- The wall that carries one end of ten conveyor rollers; 100 a year.
- Datum: deck top, at mid-width, in the wall's face toward the rollers. x points to the rollers, y across, z up.
- Deck: M5 threads at x = 15; y = 0, ±140, ±280.
- Roller axes: z = 31, y = ±35 to ±315 in steps of 70. M8 screws go into their axles. The one at y = −35 has a fixed M12 stud, and must tilt by 12° and lift out with the rail in place.
- A steel strip that holds the axles lies on the face: M4 at z = 31; y = −280, −70, 0, 280.
- Guide strip: M4 at z = 77; y = 0, ±260. Its posts, 16 mm wide, stand on the deck at y = ±70. Their backs are at x = 8.5; a bend at the bottom keeps them beyond x = 9.7 in the lowest 3 mm.
- Four light sensors look through at z = 123; y = ±110, ±328. They hang behind the wall, each by two M3 threads at x = −11, 12 mm to either side of its middle.
- A cover closes 18 mm behind the face, 146.5 mm above the deck and at y = ±358.5. The rail has M3 threads for it: from above at x = −10.5; y = 0, ±220, and for standoffs behind the wall at z = 17; y = ±250.
- Load: 490 N on any roller end.

Rollers, sensors, guide and cover all meet at one upright plane, so the rail is a single sheet: 3 mm aluminium, laser-cut and bent to a Z.

The foot turns in under the rollers, 24 mm wide, with its screws between them. It ends at y = ±300. Beyond that the wall runs straight down to the deck, so the outer rollers at ±315 also stand on solid metal. Two notches 20 mm wide let the guide posts through.

The lip at the top turns outward to 16.5 mm, inside the cover. It stiffens the wall, and the sensors hang from countersunk screws in it, behind slots of 30 x 11 mm.

Nine rollers get 9 mm holes. The motor roller gets an upright slot, 12.5 mm wide and 34 high, from 9 mm below its axis to 25 above. Its stud can tilt there and leave toward the rollers.

490 N on even 20 mm of wall is 8 MPa. The foot's bend bears more: the wall's middle is 4.5 mm behind the place where the foot first rests on the deck. That makes 2.2 Nm, or 74 MPa on the same 20 mm. With the 8 that is 82 MPa, about half the yield of 5052-H32 (160 MPa).

The model, in build123d:

```python
"""Rear rail. The brief's datum lies at x = -380.5, y = 0, z = 424 here; the axes point the same way."""

from build123d import *

DECK_W = 720
DECK_Y = DECK_W / 2
DECK_TOP = 424
SHEET = 1.5
WALL_TOP, RAIL_T, RAIL_FOOT = 572, 3, 24
FRONT_FACE, REAR_FACE = 373.5, -380.5  # the rails' faces toward the rollers
FOOT_SCREWS = (-280, -140, 0, 140, 280)  # between the rollers
REAR_TOP_X = -391
REAR_TOP_SCREWS = (-220, 0, 220)
WALL_SCREW_Y, WALL_SCREW_Z = 250, 441
SLOW_Y, ARRIVED_Y, SENSOR_Z, SENSOR_EAR = 110, 328, 547, 12  # the inner load sensors start the slow-down, the outer ones stop the rollers
SENSOR_YS = (-ARRIVED_Y, -SLOW_Y, SLOW_Y, ARRIVED_Y)
ROLLERS = 10
ROLLER_PITCH = 70
ROLLER_D = 50
ROLLER_Z = 455
ROLLER_YS = [(k - (ROLLERS - 1) / 2) * ROLLER_PITCH for k in range(ROLLERS)]
DRIVEN = 4  # which of them is the motor roller
CRADLE_SCREWS = (-280, -70, 0, 280)
STUD_SLOT_W = 12.5
STUD_SLOT_LOW = -9
STRIP_LOW = 487
STRIP_H = 28
STRIP_Z = STRIP_LOW + STRIP_H / 2
STAY_YS = (-260, 0, 260)
GUIDE_Y = 70
SIDES = (-1, 1)  # right, left
UP = (0, 0, 1)
DOWN = (0, 0, -1)
FORE = (1, 0, 0)
LEFT = (0, 1, 0)
ON = (Align.CENTER, Align.CENTER, Align.MIN)
CLEAR = {3: 3.4, 4: 4.5, 5: 5.5, 6: 6.6, 8: 9, 10: 11}


def at(point, way=UP, across=None):
    """A place whose z axis points along way."""
    return Plane(point, across or (FORE if abs(way[0]) < 0.5 else LEFT), way).location


def block(xs, ys, zs, mode=Mode.ADD):
    """A box between two values on each axis."""
    with Locations(tuple(sum(pair) / 2 for pair in (xs, ys, zs))):
        Box(*(abs(b - a) for a, b in (xs, ys, zs)), mode=mode)


def boss(d, length, way, points, mode=Mode.ADD):
    with Locations(*[at(p, way) for p in points]):
        Cylinder(d / 2, length, align=ON, mode=mode)


def drill(d, depth, way, points):
    boss(d, depth, way, points, Mode.SUBTRACT)


def countersink(d, way, points):
    """The seat of an ISO 10642 head."""
    with Locations(*[at(p, way) for p in points]):
        Cone(1.12 * d, 0.5 * d, 0.62 * d, align=ON, mode=Mode.SUBTRACT)


def outline(points):
    with BuildSketch() as shape:
        with BuildLine():
            Polyline(*points, close=True)
        make_face()
    return shape.sketch if shape.face().normal_at().Z > 0 else Sketch([-shape.face()])


def folded(points, t, radius):
    """Section of a sheet t thick whose middle runs through points, with bends of that inside radius."""
    points = [Vector(p) for p in points]
    runs = [(b - a).normalized() for a, b in zip(points, points[1:])]
    corners = {1: [], -1: []}
    for p, before, after in zip(points, runs[:1] + runs, runs + runs[-1:]):
        mitre = UP_VECTOR.cross(before + after) * (t / 2 / (1 + before.dot(after)))
        turn = before.cross(after).Z
        for side in corners:
            corners[side].append((p + mitre * side, 0 if abs(turn) < 1e-9 else radius + t * (turn * side < 0)))
    with BuildSketch() as section:
        add(outline([p for p, _ in corners[-1] + corners[1][::-1]]))
        for p, r in sorted(corners[1] + corners[-1], key=lambda corner: corner[1]):
            if r:
                fillet(section.vertices().sort_by_distance(p)[0], r)
    return section.sketch


UP_VECTOR = Vector(UP)
ENDS = {1: FRONT_FACE, -1: REAR_FACE}
RAIL_SCREWS = [(face - e * (RAIL_FOOT - 9), y) for e, face in ENDS.items() for y in FOOT_SCREWS]
RAIL_TOP = WALL_TOP - SHEET


def roller_rail(e, lip):
    """The wall that carries one end of the rollers: a foot toward them, and a lip outward under its cover."""
    face, y, foot_y = ENDS[e], DECK_Y - SHEET - 0.2, FOOT_SCREWS[-1] + 20
    x, low, top = face + e * RAIL_T / 2, DECK_TOP + RAIL_T / 2, RAIL_TOP - RAIL_T / 2
    with BuildPart() as rail:
        with BuildSketch(Plane.XZ):
            add(folded([(face - e * RAIL_FOOT, low), (x, low), (x, top), (face + e * lip, top)], RAIL_T, RAIL_T))
        extrude(amount=y, both=True)
        for s in SIDES:  # beyond the foot the wall comes straight down; a relief lies between
            block((face - e * RAIL_FOOT, face + e * RAIL_T), (s * foot_y, s * y), (DECK_TOP, DECK_TOP + 8), Mode.SUBTRACT)
            block((face, face + e * RAIL_T), (s * (foot_y + RAIL_T), s * y), (DECK_TOP, DECK_TOP + 8))
        drill(CLEAR[5], RAIL_T, UP, [(a, b, DECK_TOP) for a, b in RAIL_SCREWS if a * e > 0])
        drill(CLEAR[8], RAIL_T, (e, 0, 0), [(face, b, ROLLER_Z) for b in ROLLER_YS])
        drill(CLEAR[4], RAIL_T, (e, 0, 0), [(face, b, STRIP_Z) for b in STAY_YS] + [(face, b, ROLLER_Z) for b in CRADLE_SCREWS])
        drill(3, RAIL_T, (e, 0, 0), [(face, s * WALL_SCREW_Y, WALL_SCREW_Z) for s in SIDES])
    return rail.part


SENSOR_SCREWS = [(REAR_TOP_X - 0.5, y + s * SENSOR_EAR, RAIL_TOP) for y in SENSOR_YS for s in SIDES]

with BuildPart() as rail:
    add(roller_rail(-1, 16.5))
    for s in SIDES:  # the guide posts stand in the foot
        block((REAR_FACE + 9, REAR_FACE + RAIL_FOOT), (s * GUIDE_Y - 10, s * GUIDE_Y + 10), (DECK_TOP, DECK_TOP + RAIL_T), Mode.SUBTRACT)
    with BuildSketch(Plane.YZ.offset(REAR_FACE)):
        with Locations(*[(y, SENSOR_Z) for y in SENSOR_YS]):
            SlotOverall(30, 11)
        with Locations((ROLLER_YS[DRIVEN], ROLLER_Z + (ROLLER_D / 2 + STUD_SLOT_LOW) / 2)):
            SlotOverall(ROLLER_D / 2 - STUD_SLOT_LOW, STUD_SLOT_W, rotation=90)
    extrude(amount=-RAIL_T, mode=Mode.SUBTRACT)
    drill(3, RAIL_T, DOWN, [(REAR_TOP_X, y, RAIL_TOP) for y in REAR_TOP_SCREWS])
    drill(CLEAR[3], RAIL_T, DOWN, SENSOR_SCREWS)
    countersink(3, DOWN, SENSOR_SCREWS)

result = rail.part
```
